- Deep half of the housing for one 12.7 mm wide, 240 V breaker pole; 600,000 a year. Positions are (from back, from load end), in mm.
- A 3.2 mm lid closes it. Spigots 5.9 across and 4.5 long, round 3 mm rivets, enter at (55.1, 73.5), (21.8, 16.5), (6.6, 60.6) and (61, 20.4).
- The next pole lies against the other side, with 6.0 mm bosses, 1.8 long, at the same points. A bus jaw shared with it crosses this side between (12, 58) and (24, 78). A fibre barrier 3 thick, half in each pole, lies between the jaw's tails and shuts the two arc chambers off from each other and from the stab.
- Stab slot: 19.1 from the back, 10.9 from the line end, half of 4 wide.
- Parts up to 9.5 wide turn inside: handle (54.5, 54.1), bore 3.15, stopped at +18 and −24 degrees; cradle (28, 65), bore 3.6; cam journal 5.0 at (50.2, 38.1).
- Panel: length 79.2, shoulder 60.5 to 61, hook end at 8.6.
- Arc gas from faults up to 10 kA must leave at the load end.

The base must insulate, stand an arc and hold many small bearings in line. Compression-moulded BMC does all three, provided every feature opens along the pull.

With the lid taking 3.2 mm, the base is 9.5 mm deep; only the nose, which the lid leaves free, stands 1.2 mm higher. Side walls of 1.5 mm leave 9.7 mm inside the closed pole for parts 9.5 mm wide; an air gap 0.3 mm deep toward the next pole thins the base's wall to 1.2 mm over much of its area. The handle's window lies wholly in the base, and its two ends are the handle's stops.

A 3 mm post carries the handle and a 3.4 mm post the cradle; the cam turns in a 5.25 mm bore through the wall. Sockets of 6.1 mm take the lid's spigots and 6.2 mm sinks the next pole's bosses, each with 0.2 mm of play. The nose is set back 2 mm to form half the stab slot, and the side wall is open where the jaw crosses; the fibre barrier shuts this opening to the arc.

A 2.6 mm duct along the back leads gas to the load end. Cores have 0.5 degrees of draft.

CAD program (CadQuery, mm):

```python
"""Left base. A left and a right pole share a line jaw: the left base and the right cover are open for it."""

from math import copysign, cos, radians, sin, sqrt, tan
import cadquery as cq

PITCH, LENGTH, SHOULDER, PANEL, FACE = 12.7, 79.2, 60.5, 63.5, 65.7
COVER, DRAFT = 3.2, 1.0
WALL, CORE_DRAFT = 1.5, 0.5
SIDE = PITCH / 2
SEAM, ROOM = SIDE - COVER, SIDE - WALL
INNER = ROOM - 0.2  # half width of the magnet yoke and the arc chute
PLAY, SNUG, LEAD_IN = 0.1, 0.06, 0.3
NOSE_HALF, CHANNEL_HALF = SIDE - 2, 4.1
STAB_DEPTH, STAB_Y = 19.1, LENGTH - 10.9  # slot for the bus stab of a one-inch plug-in load center (UL 67, UL 489)
HOOK_Y, HOOK_X, NOTCH, RELIEF = LENGTH - 70.6, 6.1, 2.0, 1.5  # hook for the rail of the same load center
LABEL_FACE, RAILS, STEP_Y = (15.8, 32.3), (46, 62.7), LENGTH - 7.1  # raised face for its dead front
JAW_POCKET = (71.7, 78)
RIVETS = [(55.1, 73.5), (21.8, 16.5), (6.6, 60.6), (61, 20.4)]
RIVET_D = 3
SINK_D = 6.2
SINK = 1.9
SPIGOT_D, SPIGOT = 5.9, 4.5  # rings of the cover that locate it, bear the rivets' clamp and keep live parts 7.5 from them
PILOT_PLAY = 0.2  # of the four spigots in their sockets and the four bosses in their sinks
PIVOT, POST_D = cq.Vector(54.5, 54.1), 3
ON = 18
RESET = -24
TIP_R = 21
TIP_HALF = 3
TAPER = 5.5
DRUM_R = 10.3
CONTACT_AT, CONTACT = cq.Vector(15.8, 58), (4.8, 3.8, 1.4)
CRADLE_AT = cq.Vector(28, 65)
CRADLE_T = 1.2
CRADLE_POST = 3.4
TRIP = -23
JAW_T = 1.2
JAW_BACK, TAIL_W = 22.5, 7
BARRIER_FOOT = (2, 3)
CHUTE_AT, CHUTE, CHUTE_PEG = cq.Vector(13.2, 42.5), (9.5, 12.7, 0.8), cq.Vector(0, 9.5)
RAMP_X, RAMP_L, RAMP_SLOPE = 23.2, 8.5, 20  # on the base's side the floor of the arc chamber rises under the open arm's heel
DUCT = (3.1, 5.7)  # exhaust duct along the back
LATCH_AT = cq.Vector(54, 33.8)
LATCH_T = 1.0
LATCH_TOP = LATCH_AT.y + LATCH_T / 2
LEDGE = 28.5
LATCH_NECK = 2.9
SPRING_X, SPRING_ROOF = 58.8, 36
LATCH_D = 3.2
LATCH_FITTED = 7.2
CAM_AT = cq.Vector(50.2, 38.1)
CAM_D = 5.1
BIMETAL_X = (18.2, 60.5)
BIMETAL_Y = 26.5
BIMETAL_T = 1.5  # strip of 0.50 (30 A) or 0.33 (40 A) microohm metres: it trips at 120 C, from 125 % of the rating
HOOK_AT = cq.Vector(11.2, BIMETAL_Y + BIMETAL_T)
YOKE_AT, YOKE_L, YOKE_T = cq.Vector(33, 23.2), 22, 1.0  # pulls the latch from about 570 A
PEG_D = 2.2
PEG_UP = 4.5
STRAP_T = 1.5
STRAP_Y = 20
ADJUST = cq.Vector(47.2, 16.8)
ADJUST_D = 2.5
LUG_AT, LUG, LUG_WINDOW, LUG_BACK = cq.Vector(26, 9.1), (19, 10, 9.2), (8, 6.4), 3.5  # takes 14 to 4 AWG (UL 486) at 4 N m
STRAP_X = LUG_AT.x + LUG_BACK + STRAP_T / 2
LANE, WELL_Y, LIP_X = CRADLE_T / 2 + 0.15, 20.6, 21  # side of the lane, bottom of the well for the slack, end of the floor over it
GUIDE_X = 16.2  # the cradle's guide rib begins here


def turned(point, angle):
    x, y = point
    c, s = cos(radians(angle)), sin(radians(angle))
    return cq.Vector(x * c - y * s, x * s + y * c)


def polar(radius, angle):
    return turned((radius, 0), angle)


PAD_Y = CONTACT_AT.y + CONTACT[2]
ROOF = PAD_Y + JAW_T + PLAY


def profile(points, radius=0):
    """A polygon with round corners: (x, y) or a point takes the common radius, (x, y, r) or (point, r) its own."""
    corners = [(p, radius) if isinstance(p, cq.Vector) else p if isinstance(p[0], cq.Vector)
               else (cq.Vector(p[0], p[1]), p[2] if len(p) > 2 else radius) for p in points]
    area = sum(p.cross(q).z for (p, _), (q, _) in zip(corners, corners[1:] + corners[:1]))
    return corners if area > 0 else corners[::-1]


def box(x0, y0, x1, y1, radius=0):
    return profile([(x0, y0), (x1, y0), (x1, y1), (x0, y1)], radius)


def section(corners, z, inset=0):
    """The wire of a profile at height z, moved inward by the inset."""
    bends = []
    for (before, _), (corner, radius), (after, _) in zip(corners[-1:] + corners[:-1], corners, corners[1:] + corners[:1]):
        a, b = (corner - before).normalized(), (after - corner).normalized()
        sine, cosine = a.cross(b).z, a.dot(b)
        at = corner + (b - a) * (inset / sine) + cq.Vector(0, 0, z)
        r = radius - copysign(inset, sine) if radius else 0
        reach = r * abs(sine) / (1 + cosine)
        middle = at + (b - a).normalized() * (r * (sqrt(2 / (1 + cosine)) - 1))
        bends.append((at - a * reach, middle, at + b * reach, r))
    edges = []
    for (_, _, last, _), (start, middle, end, r) in zip(bends[-1:] + bends[:-1], bends):
        if (start - last).Length > 1e-6:
            edges.append(cq.Edge.makeLine(last, start))
        if r:
            edges.append(cq.Edge.makeThreePointArc(start, middle, end))
    return cq.Wire.assembleEdges(edges)


def loft(corners, *levels):
    """Joins the sections of a profile at levels of (z, inset)."""
    wires = [section(corners, z, inset) for z, inset in sorted(levels)]
    return cq.Workplane(obj=cq.Solid.makeLoft(wires, True))


def prism(corners, z0, z1, taper=0):
    """Extrudes a profile from z0 to z1, narrowing toward z1."""
    height = abs(z1 - z0)
    if taper:
        return loft(corners, (z0, 0), (z1, height * tan(radians(taper))))
    wire = section(corners, min(z0, z1))
    return cq.Workplane(obj=cq.Solid.extrudeLinear(wire, [], cq.Vector(0, 0, height)))


def disc(at, diameter, z0, z1, taper=0):
    """A round prism from z0 to z1, narrowing toward z1."""
    x, y = (at.x, at.y) if isinstance(at, cq.Vector) else at
    height, r = abs(z1 - z0), diameter / 2
    root, way = cq.Vector(x, y, z0), cq.Vector(0, 0, copysign(1, z1 - z0))
    if taper:
        solid = cq.Solid.makeCone(r, r - height * tan(radians(taper)), height, root, way)
    else:
        solid = cq.Solid.makeCylinder(r, height, root, way)
    return cq.Workplane(obj=solid)


def peg(at, diameter, z0, z1):
    """A round post with a lead-in at z1."""
    shoulder = z1 - copysign(LEAD_IN, z1 - z0)
    return disc(at, diameter, z0, shoulder).union(disc(at, diameter, shoulder, z1, 45))


def lever_half(radius):
    return TIP_HALF + (TIP_R - radius) * tan(radians(TAPER))


def case_outline(top_corner):
    low, high = LABEL_FACE
    return profile([
        *top_corner, (SHOULDER, LENGTH, 1), (SHOULDER, STEP_Y), (PANEL, STEP_Y, 0.8), (PANEL, RAILS[1]), (FACE, RAILS[1], 0.8),
        (FACE, RAILS[0], 0.8), (PANEL, RAILS[0]), (PANEL, high), (FACE, high, 0.8), (FACE, low, 0.8), (SHOULDER + 0.5, low),
        (SHOULDER + 0.5, 8.8, 1.2), (55, 8.8, 1.2), (55, 0, 1.5), (11.2, 0, 1.5), (11.2, 7, 3), (HOOK_X + NOTCH, 12.9),
        (HOOK_X, 12.9), (HOOK_X, HOOK_Y, 1.2), (0, HOOK_Y, 1.2), (0, 21.5, 0.7), (RELIEF, 21.5), (RELIEF, 62.3), (0, 62.3, 0.7)], 0.3)


def shell(outline):
    """The outside of the case half, from the seam to the side."""
    chamfer, slope = 0.3, tan(radians(DRAFT))
    half = loft(outline, (SEAM, 0), (chamfer - SIDE, (SEAM + SIDE - chamfer) * slope), (-SIDE, (SEAM + SIDE) * slope + chamfer))
    for at in RIVETS:
        half = half.cut(disc(at, SINK_D, -SIDE, SINK - SIDE, 3))
    return half.cut(prism(profile([(4.5, 7), (4.5, 14.2, 0.4), (7, 14.2, 0.4), (10.3, 7)]), -SIDE, 1.5 - SIDE))  # relief beside the hook


def jaw_pocket(body, side):
    """Room for a leaf of the line jaw in one side of the base's nose."""
    low, high = JAW_POCKET
    return (body.cut(prism(box(2.5, low, STAB_DEPTH, high), side * NOSE_HALF, side * SEAM))
            .cut(prism(box(2.5, low, 10, high), side * SEAM, side * 1.2, 3)))


def tail_way(top, play):
    # The way for the jaw's tails and contacts through the walls of the two poles that it feeds
    x0, x1 = CONTACT_AT.x - TAIL_W / 2 - PLAY - play, CONTACT_AT.x + TAIL_W / 2 + PLAY + play
    toe, step = x1 + BARRIER_FOOT[0], ROOF - 2 * PLAY + play
    sole = step - BARRIER_FOOT[1] - 2 * play
    return [(x0, top), (x0, sole), (toe, sole), (toe, step), (x1, step)], x1


def jaw_way():
    low, high, back = JAW_POCKET[0], JAW_POCKET[1] - 0.25, JAW_BACK + JAW_T + 0.2
    way, front = tail_way(high, PLAY)
    return profile([*way, (front, low), (back, low), (back, high)], 0.5)


def air_gap():
    # A shallow panel in a face that lies against the next pole: it keeps one bimetal's heat from the other
    return prism(profile([(4, 24), (46, 24), (46, 43), (59, 43), (59, 67), (49, 67), (49, 75.5), (26.5, 75.5), (26.5, 53), (4, 53)], 2), -SIDE, 0.3 - SIDE)


def base_outside():
    body = shell(case_outline([(0, LENGTH, 1.2)]))
    body = body.cut(prism(box(-1, STAB_Y, STAB_DEPTH, LENGTH + 1), -SIDE, -NOSE_HALF))
    body = jaw_pocket(body, -1)
    body = body.cut(prism(box(39, LENGTH - 0.45, 50, LENGTH + 1), -SIDE, SEAM, DRAFT))  # panel in the line end
    return body.cut(prism(jaw_way(), -SIDE, 0.3 - SEAM, CORE_DRAFT)).cut(air_gap())


def rooms():
    strap0, strap1 = STRAP_X - STRAP_T / 2 - SNUG, STRAP_X + STRAP_T / 2 + SNUG
    strap_low, strap_high = STRAP_Y - STRAP_T / 2 - SNUG, STRAP_Y + STRAP_T / 2 + SNUG
    lug0, lug1 = LUG_AT.x - 0.2, LUG_AT.x + LUG[0] + 0.2
    low, high = LUG_AT.y - LUG[1] / 2 - 0.2, LUG_AT.y + LUG[1] / 2 + 0.2
    shelf, floor, lintel = YOKE_AT.y - PLAY, CHUTE_AT.y - PLAY, CHUTE_AT.y + CHUTE[1] + PLAY
    well0, well1 = DUCT[1] + 1.4, YOKE_AT.x - YOKE_L / 2
    root0, root1 = BIMETAL_Y - STRAP_T - SNUG, BIMETAL_Y + BIMETAL_T + 0.3
    head0, head1, seat = ADJUST.x - ADJUST_D - 0.4, ADJUST.x + ADJUST_D + 0.4, ADJUST.y + WALL
    wire = (STRAP_X + STRAP_T / 2 + LUG_AT.x + LUG_BACK + LUG_WINDOW[0]) / 2
    mechanism = profile([
        (25.4, 76.3, 2), (40.7, 76.3), (40.7, 77.2), (50.6, 77.2, 1), (50.6, 69, 4), (61.8, 69, 1), (61.8, 43.3), (55.2, 43.3, 1), (55.2, SPRING_ROOF),
        (61.8, SPRING_ROOF), (61.8, 30), (58, 30), (58, root1), (BIMETAL_X[1] + 0.3, root1), (BIMETAL_X[1] + 0.3, root0), (56.3, root0), (56.3, 14.6, 1),
        (head1 + WALL, 14.6, 1), (head1 + WALL, seat), (head0 - WALL, seat), (head0 - WALL, high + WALL, 1), (35, high + WALL, 1),
        (35, strap_low), (strap1, strap_low, 1.5), (strap1, high), (lug1, high), (lug1, low), (lug0, low), (lug0, high),  # pocket of the lug
        (strap0, high), (strap0, strap_high, 1.5), (35, strap_high),  # the strap's knee is wedged in here, and takes the wire's pull
        (37, STRAP_Y + 1.2), (43, STRAP_Y + 1.2), (43, shelf),
        (well1, shelf), (well1, WELL_Y, 2), (well0, WELL_Y, 5), (well0, floor - WALL, 2),  # well of the braid
        (LIP_X, floor - WALL, 1.1), (LIP_X, floor), (DUCT[1], floor),  # the floor shields it from the arc, and ends in a round lip
        (DUCT[1], WELL_Y - WALL, 6.4), (17.2, WELL_Y - WALL, 1), (17.2, 11.8, 4),
        (lug0 - WALL, 11.8, 1), (lug0 - WALL, 1.7, 1), (16.4, 1.7),  # arc gas cools on this way
        (16.4, -1), (12.9, -1), (12.9, 8, 1), (9.2, 15.8, 1), (DUCT[0], 15.8, 1),  # and leaves at the load end, far from the bus
        (DUCT[0], lintel, 1), (11.5, lintel, 2), (11.5, ROOF), (24, ROOF), (24, 68, 1), (25.4, 70, 1)], 0.3)
    channel = profile([(head0, ADJUST.y), (head1, ADJUST.y), (head1, 13), (FACE, 13), (FACE, -1), (head0, -1)], 0.3)
    entry = box(wire - CHANNEL_HALF, -1, wire + CHANNEL_HALF, LUG_AT.y)
    coring = profile([(11.5, ROOF + WALL), (22.4, ROOF + WALL), (22.4, STAB_Y - WALL), (WALL, STAB_Y - WALL), (WALL, 64.8), (11.5, 64.8)], 0.8)
    return (mechanism, ROOM), (coring, ROOM), (channel, CHANNEL_HALF), (entry, CHANNEL_HALF)


def narrow_rooms():
    # Seats of the latch spring and the calibration screw with their half width
    half, shank = LATCH_D / 2 + 0.2, ADJUST_D / 2 + 0.25
    return [(SPRING_X - half, SPRING_ROOF, SPRING_X + half, LATCH_TOP + LATCH_FITTED, half),
            (ADJUST.x - shank, ADJUST.y, ADJUST.x + shank, ADJUST.y + WALL, shank)]


def hollow_out(body):
    # Rooms, posts and bores
    for room, half in rooms():
        body = body.cut(prism(room, SEAM, -half, CORE_DRAFT))
    body = (
        body.union(peg(PIVOT, POST_D, -ROOM, -1.8))
        .union(disc(CRADLE_AT, 6.2, -ROOM, -LANE, DRAFT))
        .union(prism(box(GUIDE_X, LATCH_TOP + 0.9, 35, LATCH_TOP + 2.4, 0.7), -ROOM, -LANE, CORE_DRAFT))  # guides the cradle's tip into the latch's window
        .union(disc(LATCH_AT, 4.6, -ROOM, -LATCH_NECK - 0.25))
        .cut(disc(LATCH_AT, 2.1, -LATCH_NECK, 1.25 - SIDE))
        .cut(disc(LATCH_AT, 2.1 + 2 * LEAD_IN, -LATCH_NECK - 0.25, -LATCH_NECK - 0.65, 45))
        .union(peg(YOKE_AT + cq.Vector(0, PEG_UP), PEG_D, -ROOM, YOKE_T - INNER))
        .union(peg(CHUTE_AT + CHUTE_PEG, PEG_D, -ROOM, CHUTE[2] - INNER))
    )
    for at in RIVETS:
        body = body.cut(disc(at, RIVET_D + 0.3, SEAM, -SIDE - SINK, CORE_DRAFT))
    return body


def tongue(play):
    return box(25 - play, LENGTH - 1.4 - play, 39 + play, LENGTH + 10 * play)


def ramp():
    # In the base the chamber's floor runs on: it stops the open arm, and its edge keeps the braid off the cradle
    root, floor = LIP_X - WALL, CHUTE_AT.y - PLAY
    tip = cq.Vector(RAMP_X, floor) + polar(RAMP_L, RAMP_SLOPE)
    return profile([(root, floor), (root, floor - WALL), (RAMP_X + 0.3, floor - WALL, 4),
                    (tip + polar(WALL, RAMP_SLOPE - 90), 0.6), (tip, 0.6), (RAMP_X, floor, 4)])


def window():
    # Its ends stop the handle
    top, bottom = [[PIVOT + turned((r, s * (lever_half(r) + 0.06)), a) for r in (5, 16)] for s, a in ((1, ON), (-1, RESET))]
    return (
        prism(profile([*bottom, *top[::-1]]), SEAM, -SEAM, CORE_DRAFT)
        .union(prism(box(PANEL, RAILS[0] - 1, FACE + 1, RAILS[1] + 1), SEAM, -SEAM, CORE_DRAFT))
        .union(disc(PIVOT, 2 * DRUM_R + 0.7, SEAM, -SEAM, CORE_DRAFT))
        .intersect(prism(box(PANEL - 2.5, 0, 80, LENGTH), SEAM, -SEAM, CORE_DRAFT))
    )


base = base_outside()
nose = profile([(0, STAB_Y + PLAY), (STAB_DEPTH - PLAY, STAB_Y + PLAY), (STAB_DEPTH - PLAY, LENGTH), (0, LENGTH, 1.2)])
base = base.union(prism(nose, SEAM, NOSE_HALF, DRAFT))
base = jaw_pocket(base, 1)
base = hollow_out(base)
base = base.cut(prism(jaw_way(), SEAM, -SEAM, CORE_DRAFT).intersect(prism(box(0, 0, 30, ROOF), SEAM, -SEAM, CORE_DRAFT)))
base = base.cut(window())
for x0, y0, x1, y1, half in narrow_rooms():
    base = base.cut(prism(box(x0, y0 - 0.5, x1, y1 + 0.5 * (y1 < 20)), SEAM, -half, CORE_DRAFT))
base = base.cut(prism(tongue(PLAY), SEAM, SEAM - 4.2, DRAFT))
base = base.cut(disc(CAM_AT, CAM_D + 0.15, -ROOM, -SIDE))
base = base.union(peg(CRADLE_AT, CRADLE_POST, -1, 2.4))  # the cradle's post
base = base.union(prism(ramp(), -ROOM, LANE, CORE_DRAFT))
fence = box(DUCT[1] + 0.5, LATCH_AT.y - 2 * WALL, HOOK_AT.x - 1, LATCH_AT.y - WALL, 0.7)
base = base.union(prism(fence, -ROOM, LANE, CORE_DRAFT))  # keeps the braid from slipping behind the bimetal's hook
stop = [CRADLE_AT + turned((LEDGE - CRADLE_AT.x - 0.04, -r), TRIP) for r in (31, 25.5)]
base = base.union(prism(profile([*stop, (13.5, stop[1].y), (13.5, stop[0].y)], 0.5), -ROOM, CRADLE_T / 2, CORE_DRAFT))  # stops the tripped cradle
for at in (CAM_AT + cq.Vector(-4.3, 2.35), (24.5, LATCH_TOP + 1.22)):
    base = base.union(disc(at, 2.4, -ROOM, -2))  # rests of the trip cam and the latch
for at in RIVETS:
    base = base.cut(disc(at, SPIGOT_D + PILOT_PLAY, SEAM, SEAM - SPIGOT, CORE_DRAFT))

result = base
```
